This piece joins a wagging tail to the rump of a carved, lacquered horse. From the tail's pivot, x points backward, z up and y to the right. In front of the pivot it is held between two hollow torso halves, in a pocket 11.8 wide that will be cut to its outline, with a 2.2 mm screw from each side at (−17, −2.1). The tail lies on the right of the joint and swings about 20°. A steel lever on the tail, 1.5 thick on the middle plane and 5 wide, reaches down to (−12.7, −18.8) and swings with it. The 3 mm pivot pin ends on the left at y −4.2, where a 4 mm screw head closes it, and a 0.5 washer runs beside the lever. The pivot takes about 20 N if the tail is held. 500 a year, indoors.

It shows between rump and tail, so it is mahogany like its surroundings, carved from two sides. It is 28 long: a tang in front, which the screws hold between the torso halves, and a rounded end at the pivot.

The tang is about 11 thick and has one 1.6 pilot right through, which serves both screws. Around the pivot I cut everything away from the right as far as y −1.35, leaving 0.6 beside the lever for the washer. The cut opens into a fan for the tail and a 6 mm channel for the lever, so neither touches wood as it swings.

The pin runs in a 3.2 hole. The counterbore for the screw head stops at y −3.95, 0.25 short of the pin's end, so the screw can't clamp the joint. That leaves 2.6 of wood on the pin: 20 N/(3 x 2.6) = 2.6 MPa, which mahogany takes easily.

The part in FreeCAD (millimetres):

```python
"""Tail stub."""

import math
import FreeCAD as App
import Part
from FreeCAD import Vector

PLATE_T = 1.5
LAP_GAP = 0.6
LAP_PLAY = 0.2
KNEE_PIN_D = 3
KNEE_PIN_L = 8.4
KNEE_PLAY = 0.25
STUB_SCREW = ((62, 35.9), 16.5)
TAIL_AT = (79, 38)  # the tail's pivot, from the same origin as STUB_SCREW's place
STUB_ROWS = [((-22, -2.5), 0),
             ((-20.5, 0), (-20.5, -5.3), 4.3, 3.5), ((-16, 2.3), (-16, -6.3), 5.4, 3.5), ((-10, 4.5), (-10, -5.6), 5.5, 3.2),
             ((-3.5, 6), (-3.5, -5.7), 5.7, 3.2), ((2, 5.4), (2, -5.8), 5.7, 3.2), ((4.7, 3.6), (4.7, -3.9), 4.8, 3), ((6.1, 0), 0)]
STUB_LAP_R = 6.2
STUB_OPEN = (-48, 215)
TAIL_LEVER_W = 5
SMALL_HOLES = (1.6, 2.4, 4.6)
FAR = 60  # past every piece's side


def plus(*points):
    return tuple(map(sum, zip(*points)))


def minus(a, b):
    return a[0] - b[0], a[1] - b[1]


def polar(r, angle):
    return r * math.sin(math.radians(angle)), -r * math.cos(math.radians(angle))


def carved(rows, count=36, around=32):
    """A smooth solid, lofted through sections at even steps along the rows."""
    shut = [len(rows[0]) == 2, len(rows[-1]) == 2]
    table = [(*r[0], *r[0], 0, 2.2) if len(r) == 2 else (*r[0], *r[1], *r[2:]) for r in rows]
    steps = [max(math.dist(a[:2], b[:2]), math.dist(a[2:4], b[2:4]), abs(a[4] - b[4])) for a, b in zip(table, table[1:])]
    rates = [[(v - u) / h for u, v in zip(a, b)] for a, b, h in zip(table, table[1:], steps)]
    slopes = [rates[0], *([(p * k + q * h) / (h + k) for p, q in zip(a, b)] for a, b, h, k in zip(rates, rates[1:], steps, steps[1:])), rates[-1]]
    for end, closed in zip((0, -1), shut):  # a closed end is round: its edges leave the point in opposite ways
        if closed:
            r = slopes[end]
            dx, dz = 0.55 * (r[0] - r[2]), 0.55 * (r[1] - r[3])
            slopes[end] = [dx, dz, -dx, -dz, 1.15 * r[4], 0]
    first, last = 0.6 * shut[0], sum(steps) - 0.6 * shut[1]
    sections = []
    for i in range(count):
        share = i / (count - 1)
        s, k = first + (last - first) * share, 0
        while k < len(steps) - 1 and s > steps[k]:
            s, k = s - steps[k], k + 1
        t, h = s / steps[k], steps[k]
        row = [(1 + 2 * t) * (1 - t) ** 2 * a + t * (1 - t) ** 2 * h * p + t * t * (3 - 2 * t) * b + t * t * (t - 1) * h * q
               for a, b, p, q in zip(table[k], table[k + 1], slopes[k], slopes[k + 1])]
        sections.append(section(row, around))
    return Part.makeLoft(sections, True, False, False, 8)


def section(row, around):
    xa, za, xb, zb, half, full = row
    points = []
    for k in range(around):
        s, c = math.sin(2 * math.pi * k / around), math.cos(2 * math.pi * k / around)
        r = (abs(s) ** full + abs(c) ** full) ** (-1 / full)
        u, v = r * s, r * c
        x, z = (xa + xb + u * (xa - xb)) / 2, (za + zb + u * (za - zb)) / 2
        points.append(Vector(x, v * half, z))
    curve = Part.BSplineCurve()
    curve.interpolate(Points=points, PeriodicFlag=True, Parameters=[float(k) for k in range(around + 1)])
    return Part.Wire([curve.toShape()])


def prism(points, start, end):
    """A side-view outline, extruded between two distances out on the left."""
    corners = [Vector(x, -start, z) for x, z in points]
    return Part.Face(Part.makePolygon(corners + corners[:1])).extrude(Vector(0, start - end, 0))


def drill(p, d, start, end):
    return Part.makeCylinder(d / 2, end - start, Vector(p[0], -end, p[1]), Vector(0, 1, 0))


def slot(a, b, width, start, end):
    """A straight slot with square ends."""
    dx, dz = minus(b, a)
    h = width / 2 / math.hypot(dx, dz)
    across = (-dz * h, dx * h)
    return prism([plus(a, across), minus(a, across), minus(b, across), plus(b, across)], start, end)


def lap(at, r, opening, start, end):
    """Room for the other half of a lap joint: its round end, and the fan in which it swings."""
    low, high = opening
    fan = [at] + [plus(at, polar(2 * r, low + (high - low) * k / 6)) for k in range(7)]
    return drill(at, 2 * r, start, end).fuse(prism(fan, start, end))


floor = PLATE_T / 2 + LAP_GAP
pocket = lap((0, 0), STUB_LAP_R, STUB_OPEN, -FAR, floor)
pocket = pocket.fuse(slot((0, 0), polar(FAR, STUB_OPEN[0]), TAIL_LEVER_W + 1, -FAR, floor)).removeSplitter()

stub = carved(STUB_ROWS, 24, 28)
stub = stub.cut(pocket)
stub = stub.cut(drill((0, 0), KNEE_PIN_D + LAP_PLAY, -FAR, FAR))
stub = stub.cut(drill((0, 0), SMALL_HOLES[2], KNEE_PIN_L / 2 - KNEE_PLAY, FAR))
stub = stub.cut(drill(minus(STUB_SCREW[0], TAIL_AT), SMALL_HOLES[0], -FAR, FAR))

result = stub.removeSplitter()
Part.show(result)
```
